Two long feelers must sway in front of a toy cricket as its motor shakes it, and 300,000 pairs are needed a year. They leave the face straight ahead through two 0.65 mm holes, 1.9 mm apart, which can be threaded from the hollow behind; the web between the holes is 1.25 mm wide, and 0.65 mm at its back, where the holes flare. Each feeler must show at least 60 mm, the pair must stay within 90 mm across and 35 mm ahead of the holes' inner ends to fit its tray, and a child may pull with 70 N.

One strand makes both feelers. Folded behind the web, it has a positive stop against a pull on the pair, and the fold sets how far each end sticks out. A drop of glue must keep it from running through when only one end is pulled.

I use 0.5 mm PA6 filament, which passes the 0.65 mm holes and is limp enough to sway. At 70 N on one strand the stress is 70 / 0.196 = 357 MPa, which only drawn filament can bear, so that pull is to be tested at the fold.

Straight feelers of this length would overrun the tray. After 4.8 mm of straight stem, each curls outward through 212° at a radius of 19.2 mm. That puts about 76 mm into each side and keeps the pair 79 mm across.

Nylon springs back from so wide a curl when cold. The filament is therefore set hot on a spool, then folded in the middle and cut.

The part in FreeCAD (millimetres):

```python
"""Feeler. Both feelers: one strand, folded in its middle.

x points ahead, from the centre of the fold's bend, which lies 0.6 mm ahead of the holes' inner ends."""

import FreeCAD as App
import Part
from FreeCAD import Vector

SIDES = (1, -1)  # left, right
FEELER_D = 0.5
FEELER_Y = 0.95
FEELER_STRAIGHT, FEELER_R, FEELER_CURL = 4.8, 19.2, 212


def disc(x, y):
    """The strand's round section, facing along x."""
    circle = Part.makeCircle(FEELER_D / 2, Vector(x, y, 0), Vector(1, 0, 0))
    return Part.Face(Part.Wire(circle))


fold = disc(0, FEELER_Y).revolve(Vector(0, 0, 0), Vector(0, 0, 1), 180)
strand = []
for side in SIDES:
    stem = Part.makeCylinder(FEELER_D / 2, FEELER_STRAIGHT, Vector(0, side * FEELER_Y, 0), Vector(1, 0, 0))
    curl = disc(FEELER_STRAIGHT, side * FEELER_Y).revolve(
        Vector(FEELER_STRAIGHT, side * (FEELER_Y + FEELER_R), 0), Vector(0, 0, side), FEELER_CURL
    )
    strand += [stem, curl]
feeler = fold.multiFuse(strand).removeSplitter()

result = feeler
Part.show(result)
```
